The last gear of a robot's wrist, Ø55 and 23 mm long, needs a fixed outer shell that carries on the wrist's Ø68 outline and holds the gear against the adapter behind it. Taking the gear's rear face as zero, the adapter's Ø68 rim ends at −6.5 mm and a Ø54.8 spigot goes on from there to 0, its six M3 threads on Ø49 open at 0 and are 8.8 mm deep, and in front a turning nose has a Ø38 neck and a Ø58 shoulder at 27.8 mm, whose zero position must be readable against this shell. The gear's reaction is up to 19 N m, the arm works in dry rooms, and output is 300 a year.

It is a plain tube with a lip, turned from 6061 bar and painted outside like the rest of the wrist. The bore is Ø55 H7, to slide over the gear, and stays bare, as paint would close the fit. The lip's rear face and the countersinks stay bare too, as paint there would creep and slacken the screws.

The lip lies on the gear's front face and is 4 mm thick, so the shell ends at 27 mm, 0.8 mm short of the nose. Six countersunk M3 × 35 screws go through lip and gear into the adapter, with 8 mm in the thread. Their heads take 1.7 mm of the lip and leave 2.3 mm under them.

The rear end stops at −6 mm, 0.5 mm off the adapter's rim. If it touched there, the screws would clamp the shell and leave the gear loose.

The lip's bore is Ø39.5, which gives the nose's neck 0.75 mm all round.

A notch 3.4 mm wide and 1 mm deep in the front rim marks zero. It is cut, so paint or wear won't lose it.

The part in CadQuery (millimetres):

```python
"""Gear sleeve. z runs forward along the gear's axis; the gear's rear face, zero in the brief, lies at z = 100."""

import cadquery as cq

LEAD = 0.5  # lead-in of a bore
MARK_W = 4
MARK_L = 6
TUBE_D = 68
RING_END = 93.5
SLEEVE_END = 127
J6_GEAR_FACE = 100
SLEEVE_GAP = 0.5  # the gear sleeve stays this far off the adapter's rim, so that it always clamps the gear
CUP_14 = dict(od=55, length=25, pcd=49, n=6, out_d=34)
OUT_PROUD = 2
CLEARANCE = {3: 3.4}
SUNK_D = {3: 6.72}
EDGE = 0.3  # outer corners are broken by this much
RIM_EDGE = 0.8

lip = J6_GEAR_FACE + CUP_14["length"] - OUT_PROUD
start = RING_END + SLEEVE_GAP
bore_r = (CUP_14["out_d"] + 5.5) / 2
cup_r = CUP_14["od"] / 2
tube_r = TUBE_D / 2

# The profile (radius, z) runs up the outside and down the inside
sleeve = (
    cq.Workplane("XZ")
    .polyline([
        (cup_r, start + LEAD),
        (cup_r + LEAD, start),
        (tube_r - EDGE, start),
        (tube_r, start + EDGE),
        (tube_r, SLEEVE_END - RIM_EDGE),
        (tube_r - RIM_EDGE, SLEEVE_END),
        (bore_r + EDGE, SLEEVE_END),
        (bore_r, SLEEVE_END - EDGE),
        (bore_r, lip + EDGE),
        (bore_r + EDGE, lip),
        (cup_r, lip),
    ])
    .close()
    .revolve(360, (0, 0, 0), (0, 1, 0))
)

# gear screws
sleeve = (
    sleeve.faces(">Z")
    .workplane(origin=(0, 0, SLEEVE_END))
    .polarArray(CUP_14["pcd"] / 2, 0, 360, CUP_14["n"])
    .cskHole(CLEARANCE[3], SUNK_D[3], 90)
)

# zero mark: a notch 1 mm deep in the rim; its fellow lies across the joint when the axis is at zero
sleeve = (
    sleeve.faces(">Z")
    .workplane(origin=(0, 0, SLEEVE_END))
    .pushPoints([(0, -(tube_r + MARK_W / 2 - 1))])
    .circle(MARK_W / 2)
    .cutBlind(-MARK_L)
)

result = sleeve
```
